- Passes a child's push from a button cap to a tiny switch, and protects the switch from a hard push.
- Cap: flat back, 10 x 3 mm. It moves 0.8 mm from first touch until it lands on the housing.
- Switch: plunger face 2 x 1.2 mm, opposite the middle of the cap's back and 2 mm from it at rest. It clicks at 1.6 N and bottoms after 0.2 mm.
- The switch should see no more than about 6 N, however hard the child pushes.
- It must spring back each time, for years, at room temperature.
- Fitted by hand, without wet glue. Yearly need: 20,000.

The cap moves 0.8 mm but the switch only 0.2 mm, so something soft has to take the other 0.6 mm. A 2 mm pad of EPDM, 50 Shore A, is pressed in by 30 % there. I estimate 6 N on the switch at that point; then the cap lands on the housing, and any more force goes there. A much harder rubber would overload the switch, and a much softer one might not reach 1.6 N in time to click. First samples must show both.

EPDM recovers well after long use. The pad is 6 x 3 mm: as high as the cap, and well wider than the plunger, so a cap that sits a little aside still meets it. Corners are rounded by 1 mm. It is cut from self-adhesive sheet with a steel-rule die and stuck to the cap's back.

The part in CadQuery (millimetres):

```python
"""Button pad."""

import cadquery as cq

RIB = 1  # radius of the pad's corners
CAP_H = 3
CAP_PAD = (6, CAP_H, 2)  # EPDM, 50 Shore A: takes up the rest of the stroke, so the switch bears 6 N at most

pad = (
    cq.Workplane("XY")
    .box(*CAP_PAD, centered=(True, True, False))
    .edges("|Z")
    .fillet(RIB)
)

result = pad
```
